- Twenty a year are needed of a shaft that takes torque from a gearmotor to a wheel. All positions are from the gearbox face, outward.
- Motor shaft: 6 mm, ends at 21, with a flat (5.5 mm across) from 9 to 21. A 12 mm boss round it ends at 6.
- A 6 mm tool hole in the surrounding block points at the axis at 14.
- Bearings 608, bore 8 mm, at 25 to 32 and 36 to 43, with a loose 4 mm ring after each. They are fitted before the shaft, which enters from the motor side.
- The space round the shaft is 46 mm wide up to 17, then 22 mm. A circlip at 24 to 25 leaves 14 mm free.
- Wheel hub: bore 8 mm from 47 to 57, with a keyway for a 2 × 2 × 8 mm key centred at 51.5.
- Torque 1 N·m, peak 2; wheel load 125 N at 40.
- Floors are washed with disinfectant.

One piece serves as coupling and axle, since there is no length for a separate coupling. It is turned from 303 stainless bar, which cuts well and stands splashes from a washed floor better than plain steel.

The head is 18 mm across and runs from 7 to 22, so it clears the motor's boss by 1 mm. Its 6 mm socket takes 14 mm of the motor's shaft. An M4 set screw at 14, under the tool hole, bears on the flat.

A shoulder of 11 mm passes through the circlip and seats on the inner ring at 25. The journal is 8.005 mm, a light press in both bearings. Beyond 46 the shaft drops to 7.98 mm, so the hub slides on by hand.

The key carries 2 N·m / 4 mm = 500 N. On the side of its 1.2 mm deep seat that is about 80 MPa. The shaft ends at 56.5, half a millimetre inside the hub, so a screw in its M3 end thread clamps the hub and not the shaft's end.

The part in CadQuery (millimetres):

```python
"""Wheel shaft."""

import cadquery as cq

MOTOR_SHAFT = 6
BLOCK_T = 20
FLANGE_T = 5
BEARING_BORE = 8
BEARING_W = 7
SPACER_L = 4
BEARING_Z = (BLOCK_T + FLANGE_T, BLOCK_T + FLANGE_T + BEARING_W + SPACER_L)
HUB_Z = BEARING_Z[1] + BEARING_W + SPACER_L
HUB_L = 10
SOCKET_D, SOCKET_Z, SOCKET_L, SOCKET_DRILL, SHOULDER_D, SET_SCREW_Z = 18, 7, 15, 5.8, 11, 14  # the shaft's head is its coupling
SHAFT_END, JOURNAL, SHAFT_SEAT, SHAFT_TAP = HUB_Z + HUB_L - 0.5, 8.005, 7.98, 10  # k5 under the bearings, f7 in the hub
KEY_W = 2
KEY_L = 8
KEY_SEAT = 1.2
KEY_Z = HUB_Z + 4.5


def turned(profile):
    """The half section (radius, z) of a round piece."""
    return cq.Workplane("XZ").polyline(profile).close()


LEAD_IN = 0.5
SOCKET_END = SOCKET_Z + SOCKET_L

shaft = turned([
    (0, SOCKET_END + 1), (SOCKET_DRILL / 2, SOCKET_END + 1), (SOCKET_DRILL / 2, SOCKET_END), (MOTOR_SHAFT / 2, SOCKET_END), (MOTOR_SHAFT / 2, SOCKET_Z + LEAD_IN),
    (MOTOR_SHAFT / 2 + LEAD_IN, SOCKET_Z), (SOCKET_D / 2 - LEAD_IN, SOCKET_Z), (SOCKET_D / 2, SOCKET_Z + LEAD_IN), (SOCKET_D / 2, SOCKET_END), (SHOULDER_D / 2, SOCKET_END),
    (SHOULDER_D / 2, BEARING_Z[0]), (JOURNAL / 2, BEARING_Z[0]), (JOURNAL / 2, HUB_Z - 2), (SHAFT_SEAT / 2, HUB_Z - 1),
    (SHAFT_SEAT / 2, SHAFT_END - LEAD_IN), (SHAFT_SEAT / 2 - LEAD_IN, SHAFT_END), (0, SHAFT_END),
]).revolve(360, (0, 0, 0), (0, 1, 0))

tap = cq.Workplane("XY", origin=(0, 0, SHAFT_END)).circle(3 / 2).extrude(-SHAFT_TAP)
set_screw = cq.Workplane("XZ", origin=(0, -SOCKET_D / 2, SET_SCREW_Z)).circle(4 / 2).extrude(-SOCKET_D / 2)
key_seat = cq.Workplane("YZ", origin=(BEARING_BORE / 2, 0, KEY_Z)).slot2D(KEY_L, KEY_W, 90).extrude(-KEY_SEAT)

result = shaft.cut(tap).cut(set_screw).cut(key_seat)
```
